- Two cupboard doors meet in the middle of an opening that has no post. This part stops both, flush with the cabinet's front.
- Datum: cabinet front face and centreline; heights from the floor.
- It hangs under a pine rail, 22 mm thick and 60 mm deep, whose underside is at 768 mm.
- When shut, the doors' back faces are at depth 20 mm and their top edges at 766 mm. There is 3 mm between them.
- Shutting both doors at once pushes it back with up to 100 N.
- Pots 250 mm high pass below it, over a shelf whose top is at 462 mm.
- One per cabinet, 300 a year.

A plain pine block is enough, and an offcut will do. It is 140 mm wide, so each door meets nearly 70 mm of it, and 30 mm high, so 28 mm lies behind each door's top edge. The pots still have 276 mm.

From front to back it measures 30 mm, from depth 20 to 50 mm, which stays within the rail.

Two countersunk 5 x 45 mm screws go up through the block. They enter the rail by 15 mm and stay 7 mm short of its top. Each is 35 mm from an end and 15 mm from the front and back, three diameters or more, so the wood should not split.

At worst the doors press on the block's lower edge. It then tips about its rear edge, 15 mm behind the screws, and they hold 100 x 30 / 15 = 200 N between them, or 100 N each.

The part in CadQuery (millimetres):

```python
"""Door stop, drawn upside down: the countersunk face at z = 0 looks down in the cabinet.

The origin lies on the cabinet's centreline, 35 mm behind its front face and 738 mm above the floor.
"""

import cadquery as cq

BOARD = 20  # sides, bottom, back rail and fronts
STILE_W = 50
BLOCK_SCREW = (5, 45)
BLOCK_CLEAR = 5.5
BLOCK_T = STILE_W - BOARD
BLOCK_L = 140
STOP_W = 30
BLOCK_HOLES = [-35, 35]

stop = (
    cq.Workplane("XY", origin=(0, 0, -BLOCK_T))
    .box(BLOCK_L, STOP_W, BLOCK_T, centered=(True, True, False))
    .faces(">Z")
    .workplane(origin=(0, 0, 0))
    .pushPoints([(u, 0) for u in BLOCK_HOLES])
    .cskHole(BLOCK_CLEAR, 2 * BLOCK_SCREW[0], 90)
)

result = stop
```
